Four swinging buckets hang from this part of a centrifuge rotor, which turns at 5,300 rpm. Take the rotor's axis and the plane of the pivots as datum. Four 32.02 mm steel bars lie in that plane, 156.5 mm from the axis and square to the radius, one between each two buckets. Each pulls outward with up to 102 kN, 24 kN of it by its own mass, and along itself with 15 kN when the buckets beside it are unequally full; an M8 × 20 button screw must lock it from outside. The buckets hang on the bars' slanted ends, so the 15 kN bends this part as if it acted 113 mm from the axis. The buckets are 172 mm long and need about 1 mm of end play. Their corners pass close to this part 106 mm from the axis. A 40.07 mm shank runs through the middle, with a 60 mm shoulder 30 mm below the plane and a clamping ring 30 mm above it, pressed with 11 kN. The shank must not be gripped lower than 8 mm above the plane, where it holds a drive cone. Stay within 220 mm of the axis. Yearly need: 600.

The pull runs outward along four lines, so the part is a cross: four arms, each ending in a triangular head whose faces stand 86.5 mm from the bucket's middle. That leaves 1 mm of end play.

I forge it in 7075-T6 for strength at low mass, then mill it all over. The arms are 16 × 60 mm. Dimples 1 mm deep give the bucket corners more room and leave about 890 mm², so 102 kN gives 115 MPa before the heads' own pull. Unequal buckets bend the arms hardest 72 mm from the axis: 15 kN × 41 mm on 2,720 mm³ gives about 225 MPa. With 118 MPa of pull there, the heads' own included, that makes about 345 MPa; forged 7075-T6 yields at about 450 MPa. Radii of 72 mm between arms and 25 mm at the necks spread the stress.

Scoops above and below a 15 mm ledge take mass off the rim, where it pulls hardest. The bar seats go straight through and can be bored from outside. The lock screws enter from below at 50° and point at the bar's axis.

Only the top 12 mm of the bore is 40 mm and grips the shank; the rest is 41 mm and stays clear of the cone.

CAD program (CadQuery, mm):

```python
"""Yoke."""

from math import hypot, sqrt
import cadquery as cq

BAYS = (45, 135, 225, 315)
BREAK = 0.5  # the usual chamfer
YOKE_R, YOKE_H, ARM_W, HEAD_FACE = 195, 60, 16, 86.5
WAIST_R, NECK_R, NOSE_R, EDGE_R = 72, 25, 12, 5
SCOOP_AT, SCOOP_R, SCOOP_FILLET, LEDGE_H = 179, 67, 4, 15
LEDGE_HOLE_D, LEDGE_HOLE_AT = 4.5, 187
DIMPLE_AT, DIMPLE_L, DIMPLE_H, DIMPLE_DEPTH = 106, 26, 38, 1  # in the arms' flanks, where the buckets' corners pass
LAND_H, FREE_D = 12, 41  # the yoke grips the stem only above the drive cone, which so keeps its size at rest and at speed
SEAT_D, SEAT_AT = 32, 156.5
KEY_TILT, KEY_AT, KEY_RECESS_D = 50, 30, 16  # the lock screw points at the pin's axis
KEY_D = 8
KEY_L = 20
SHANK_D = 40


def turn(axis, angle):
    return cq.Location((0, 0, 0), axis, angle)


X, Y, Z = (1, 0, 0), (0, 1, 0), (0, 0, 1)
PIN_PLACES = [turn(Z, a - BAYS[0]) * cq.Location((SEAT_AT, 0, 0)) * turn(X, 90) for a in BAYS]
KEY = turn(Z, -KEY_TILT) * turn(Y, 90)
KEY_PLACES = [place * KEY * cq.Location((0, 0, KEY_AT)) for place in PIN_PLACES]
FLANKS = [
    turn(Z, a - BAYS[0]) * cq.Location((DIMPLE_AT, side * ARM_W / 2, 0)) * turn(X, -side * 90)
    for a in BAYS
    for side in (-1, 1)
]


def cut_at(body, tool, places):
    """The body, less the tool at each of the places."""
    for place in places:
        body = body.cut(tool.val().moved(place))
    return body


def make_blank():
    apex = ARM_W / sqrt(2)
    base = cq.Workplane("XY", origin=(0, 0, -YOKE_H / 2))
    bay = (
        base.polyline([
            (apex, 0),
            (apex + HEAD_FACE, -HEAD_FACE),
            (YOKE_R + NOSE_R, -HEAD_FACE),
            (YOKE_R + NOSE_R, HEAD_FACE),
            (apex + HEAD_FACE, HEAD_FACE),
        ])
        .close()
        .extrude(YOKE_H)
    )
    bay = bay.edges("|Z").edges("not (<X or >X)").fillet(NECK_R)
    bay = bay.edges("|Z").edges("<X").fillet(WAIST_R)
    # the disc's seam lies in a bay
    disc = (
        cq.Workplane("XY", origin=(0, 0, -YOKE_H / 2))
        .circle(YOKE_R)
        .extrude(YOKE_H)
        .rotate((0, 0, 0), (0, 0, 1), BAYS[0])
    )
    blank = cut_at(disc, bay, [turn(Z, a) for a in BAYS])
    return (
        blank.edges("|Z")
        .filter(lambda e: hypot(e.Center().x, e.Center().y) > YOKE_R - 1)
        .fillet(NOSE_R)
    )


def make_dimple():
    radius = DIMPLE_L**2 / 8 / DIMPLE_DEPTH + DIMPLE_DEPTH / 2
    middle = (DIMPLE_L / 4, radius - DIMPLE_DEPTH - sqrt(radius**2 - (DIMPLE_L / 4) ** 2))
    dimple = (
        cq.Workplane("XZ")
        .moveTo(0, -DIMPLE_DEPTH)
        .threePointArc(middle, (DIMPLE_L / 2, 0))
        .lineTo(DIMPLE_L / 2, 1)
        .lineTo(0, 1)
        .close()
        .revolve(360, (0, 0, 0), (0, 1, 0))
    )
    stretch = cq.Matrix([[1, 0, 0, 0], [0, DIMPLE_H / DIMPLE_L, 0, 0], [0, 0, 1, 0]])
    return cq.Workplane(obj=dimple.val().transformGeometry(stretch))


def make_yoke():
    scoop = (
        cq.Workplane("XY", origin=(SCOOP_AT + SCOOP_R, 0, LEDGE_H / 2))
        .circle(SCOOP_R)
        .extrude(YOKE_H)
        .faces("<Z")
        .edges()
        .fillet(SCOOP_FILLET)
    )
    quarters = [turn(Z, a - BAYS[0]) for a in BAYS]
    yoke = cut_at(make_blank(), scoop, quarters)
    yoke = cut_at(yoke, scoop.mirror("XY"), quarters)
    yoke = yoke.faces("<Z or >Z").edges().fillet(EDGE_R)

    yoke = cut_at(yoke, make_dimple(), FLANKS)

    yoke = (
        yoke.faces(">Z")
        .workplane(origin=(0, 0, 0))
        .cskHole(SHANK_D, SHANK_D + 2 * BREAK, 90)
    )
    yoke = (
        yoke.faces("<Z")
        .workplane(origin=(0, 0, 0))
        .cskHole(FREE_D, FREE_D + 2 * BREAK, 90, depth=YOKE_H - LAND_H)
    )
    yoke = (
        yoke.faces(">Z")
        .workplane(origin=(0, 0, 0))
        .polarArray(LEDGE_HOLE_AT, 0, 360, 4)
        .hole(LEDGE_HOLE_D)
    )

    seat = cq.Workplane("XY").cylinder(2 * SCOOP_R, SEAT_D / 2)
    yoke = cut_at(yoke, seat, PIN_PLACES)

    recess = cq.Workplane("XY").circle(KEY_RECESS_D / 2).extrude(KEY_RECESS_D)
    key_hole = cq.Workplane("XY").cylinder(2 * KEY_L, KEY_D / 2)
    yoke = cut_at(yoke, recess, KEY_PLACES)
    return cut_at(yoke, key_hole, KEY_PLACES)


result = make_yoke()
```
